Housing that carries a gas spring between two trunnions and lets it swing as a robot's arm leans.

- Datum: the trunnion axis, x toward the arm's crank.
- Trunnions: 40 mm pins in bushes 44 mm outside and 20 mm long; pin shoulders 188.4 mm apart, brackets 190 mm apart.
- Spring: body 100 mm across from x = −154 to 274, then a 50 mm neck to x = 308 that must be guided. It pulls with up to 43 kN.
- The spring hangs on a lid at x = −154, with four M10 screws at ±56 mm across and ±133 mm up.
- The rod's eye comes back to x = 336.
- Free height: 202 mm below the axis, from 10 to 190 mm in front of it, with the nose swinging 14° down and 19° up.
- Above the nose: the arm's back wall, measured square to the barrel's axis. With the arm leant back to its hard stop, it is 146 mm above the axis at x = 280. A crash can crush the stop by up to 9° more, which brings the wall down to 141 mm at x = 77 and 101 mm at x = 294.
- Weld shop dust must stay out.
- 400 a year.

The spring's pull presses the lid onto the barrel and goes through the walls to the trunnions. An oval tube, 150 × 295 mm with 8 mm walls, has about 5,900 mm² of section: 43,000 / 5,900 = 7 MPa. That is only the mean. Each pin takes 21.5 kN, 13 mm outside the middle of its wall, and so bends the wall with 280 N·m, half of it on each side of the boss. On a strip as wide as the 84 mm boss, that is 6 × 140,000 / (84 × 8²) = 156 MPa, and 21,500 / (84 × 8) = 32 MPa of direct load comes on top: 188 MPa, where ductile iron EN-GJS-500-7 yields at 320 MPa. The trunnions set the wall, not pouring.

Ductile iron, sand-cast from a split pattern over one core, gives tube, flange and bosses in one piece. The rear stays open, so the spring goes in with its lid.

The lid's threads lie in the corners that the oval leaves free, in a 26 mm thick flange, and end blind. In front, a 16 mm wall and a nose bored to 50 mm guide the neck. The nose ends at x = 308, 28 mm short of the rod's eye.

Toward the front, the oval is cut down to a cone. At its full height, its top would run 1.3 mm into the arm's back wall at the arm's rear hard stop, so the barrel would take the blow before the stop does; with the stop fully crushed it would be about 44 mm. So the top, with its band and core, slopes from 147.5 mm above the axis at x = 20 to 92 mm at x = 296. With the stop fully crushed, that leaves 141 − 136 = 5 mm under the wall at x = 77, and at least 101 − 92 = 9 mm at x = 294. The underside slopes alike, so the barrel fits either way up.

The trunnion bosses are faced 186 mm apart, which leaves 1.2 mm of float at each pin shoulder, so the barrel can follow the rod. With plain faces, that float would also leave the bushes open to dust. So each boss face has a groove from 54 to 68 mm across and 4 mm deep, for a sponge-rubber ring 8 mm thick that bears on the bracket. The ring has 4 + 2 = 6 mm of room, or 7.2 mm when the barrel has floated away from it, and so stays squeezed by at least 0.8 mm. It is of nitrile rubber, glued in, and greased to slide in between the brackets; as it rubs when the barrel swings, it is renewed with the bushes. Six plugged M10 ports first take the machining fixture's screws.

The model, in CadQuery:

```python
"""Balancer barrel."""

import math
import cadquery as cq

CENTRE = (0, 0)
STOCK = 3  # machining stock on castings
DRAFT = 1.5
LEAD = 1  # lead-in on bores
PITCH = 1.5  # of the lid's M10 screws
PLUG = 10
PLUG_THREAD = 14
BARREL = (150, 295, -154, 296)  # width, height, rear, front
BARREL_WALL, BARREL_END, BARREL_BOSS, BARREL_NOSE = 8, 16, 93, 308
BARREL_BAND = (172, 208)
BARREL_CONE = ((147.5, 20), (92, 296))  # r, x: it keeps the front clear of the arm's back wall
DUST_GROOVE = (54, 68, 4)  # inside, outside, depth; for the sponge-rubber ring that keeps dust out of a bush
BARREL_LID_T = 19.05  # it is bedded in flange sealant, and takes the spring's pull
BARREL_PORTS, NOSE_PORT, PORT_FACE = [(-110, 100), (-110, -100)], (238, 0), 81
BARREL_FLANGE = (154, 307, 40)  # width, height, corners
BARREL_FLANGE_T = 26  # the lid's threads end blind in it
BARREL_SCREWS = (112, 266, 10, 35)  # spacing across and up, size, length
GAS_NECK = 50
TRUNNION_BUSH = (44, 20)  # outer, width


def stadium(start, end, width, height):
    return cq.Workplane("YZ", origin=(start, 0, 0)).slot2D(height, width, 90).extrude(end - start)


def turned(axis, at, profile):
    """Revolves a profile of (r, level) or (r, level, radius) about an axis."""
    if axis == "X":
        plane = cq.Plane((0, at[0], at[1]), (0, 0, -1), (0, -1, 0))
    else:
        plane = cq.Plane((at[0], 0, at[1]), (-1, 0, 0), (0, 0, -1))
    places = [cq.Vector(p[0], p[1]) for p in profile]
    section = cq.Workplane(plane).moveTo(*profile[0][:2])
    for k in range(1, len(profile)):
        here = places[k]
        if len(profile[k]) == 2:
            section = section.lineTo(here.x, here.y)
            continue
        r = profile[k][2]
        back = (places[k - 1] - here).normalized()
        on = (places[(k + 1) % len(places)] - here).normalized()
        half = back.getAngle(on) / 2
        first = here + back * (r / math.tan(half))
        middle = here + (back + on).normalized() * (r * (1 / math.sin(half) - 1))
        last = here + on * (r / math.tan(half))
        section = section.lineTo(first.x, first.y).threePointArc((middle.x, middle.y), (last.x, last.y))
    return section.close().revolve(360, (0, 0), (0, 1))


def solid(profile):
    """Closes a profile to its axis."""
    return [(0, profile[0][1]), *profile, (0, profile[-1][1])]


def blend(body, feature, radius):
    """Joins a feature to the body and rounds the seam between them."""
    old = cq.Compound.makeCompound(body.edges().vals() + feature.edges().vals())

    def is_seam(edge):
        return old.distance(cq.Vertex.makeVertex(*edge.positionAt(0.5).toTuple())) > 1e-3

    return body.union(feature).edges().filter(is_seam).fillet(radius)


def slope_front(body, end, inset, edge):
    """Cuts the barrel or its core down to the cone, and rounds its front edge."""
    (high, start), (low, front) = BARREL_CONE
    fall = (high - low) / (front - start)
    near, far = (high - inset - fall * (x - start) for x in (start - 20, end + 2))
    return body.cut(turned("X", CENTRE, [
        (near, start - 20), (far, end + 2, edge), (60, end + 2),
        (60, end + 20), (near + 20, end + 20), (near + 20, start - 20),
    ]))


width, height, rear, front = BARREL
lean = math.tan(math.radians(DRAFT))

# the room inside
wall = front - BARREL_END
room = stadium(rear - 40, wall, width - 2 * BARREL_WALL, height - 2 * BARREL_WALL).faces(">X").edges().fillet(4)
room = slope_front(room, wall, BARREL_WALL + 0.2, 6)  # the wall is measured square to the slope
for k in (1, -1):
    room = room.cut(turned("Y", NOSE_PORT, solid([(12, k * width / 2), (12, k * (width / 2 - 16), 3)])))

# the body, whose front leans back from the parting to both sides
barrel = stadium(rear, front, width, height).faces(">X").edges().fillet(20)
back = front - width * lean
barrel = barrel.cut(
    cq.Workplane("XY")
    .polyline([(front + 10, width), (back, width), (front, 0), (back, -width), (front + 10, -width)])
    .close()
    .extrude(height, both=True)
)
barrel = barrel.union(stadium(*BARREL_BAND, width + 4, height + 4).faces("|X").edges().fillet(6))

# the lid's flange
wide, high, r = BARREL_FLANGE
shoulder = high / 2 - lean * wide / 2
flange = (
    cq.Workplane("YZ", origin=(rear, 0, 0))
    .polyline([
        (wide / 2, shoulder), (0, high / 2), (-wide / 2, shoulder),
        (-wide / 2, -shoulder), (0, -high / 2), (wide / 2, -shoulder),
    ])
    .close()
    .extrude(BARREL_FLANGE_T)
    .edges("|X and (>Y or <Y)").fillet(r)
    .faces(">X").edges().fillet(4)
)
barrel = blend(barrel, flange, 6)

# the nose, and the bosses of the trunnions and ports
barrel = barrel.union(turned("X", CENTRE, [
    (0, front - 8), (41, front - 8), (41, front - 3), (35, front + 3, 6),
    (35, BARREL_NOSE + STOCK - 1, 4), (0, BARREL_NOSE + STOCK + 1),
]))
for k in (1, -1):
    barrel = blend(barrel, turned("Y", CENTRE, solid([(42, k * 60), (42 - (BARREL_BOSS - 60) / 9, k * BARREL_BOSS)])), 8)
    for at in BARREL_PORTS:
        barrel = blend(barrel, turned("Y", at, solid([(17, k * 55), (15, k * PORT_FACE, 3)])), 4)

barrel = slope_front(barrel, front, 0, 20).cut(room)

# the nose's face and the gas neck
barrel = barrel.cut(cq.Workplane("YZ", origin=(BARREL_NOSE, 0, 0)).circle(38).extrude(STOCK + 1))
barrel = (
    barrel.copyWorkplane(cq.Workplane("YZ", origin=(BARREL_NOSE, 0, 0)))
    .cskHole(GAS_NECK, GAS_NECK + 2 * LEAD, 90, BARREL_NOSE - wall + 2)
)

# the tapped holes for the lid's screws
across, up, size, length = BARREL_SCREWS
barrel = barrel.cut(
    cq.Workplane("YZ", origin=(rear, 0, 0))
    .rarray(across, up, 2, 2)
    .circle(size / 2)
    .extrude(length + 2 * PITCH - BARREL_LID_T)
)

# the trunnions' bores with their dust grooves, and the plugged ports
outer, bush = TRUNNION_BUSH
inside, outside, depth = DUST_GROOVE
for k in (1, -1):
    barrel = barrel.cut(turned("Y", CENTRE, solid([
        (outer / 2, k * (BARREL_BOSS - bush)), (outer / 2, k * (BARREL_BOSS - LEAD)), (outer / 2 + LEAD, k * BARREL_BOSS),
    ])))
    barrel = barrel.cut(turned("Y", CENTRE, [
        (inside / 2, k * (BARREL_BOSS - depth)), (outside / 2, k * (BARREL_BOSS - depth)),
        (outside / 2, k * BARREL_BOSS), (inside / 2, k * BARREL_BOSS),
    ]))
    for spots, face in ((BARREL_PORTS, PORT_FACE), ([NOSE_PORT], width / 2)):
        barrel = (
            barrel.copyWorkplane(cq.Workplane(cq.Plane((0, k * face, 0), (1, 0, 0), (0, k, 0))))
            .pushPoints(spots)
            .cboreHole(PLUG - 1, PLUG, PLUG_THREAD, face - 55)
        )

result = barrel
```
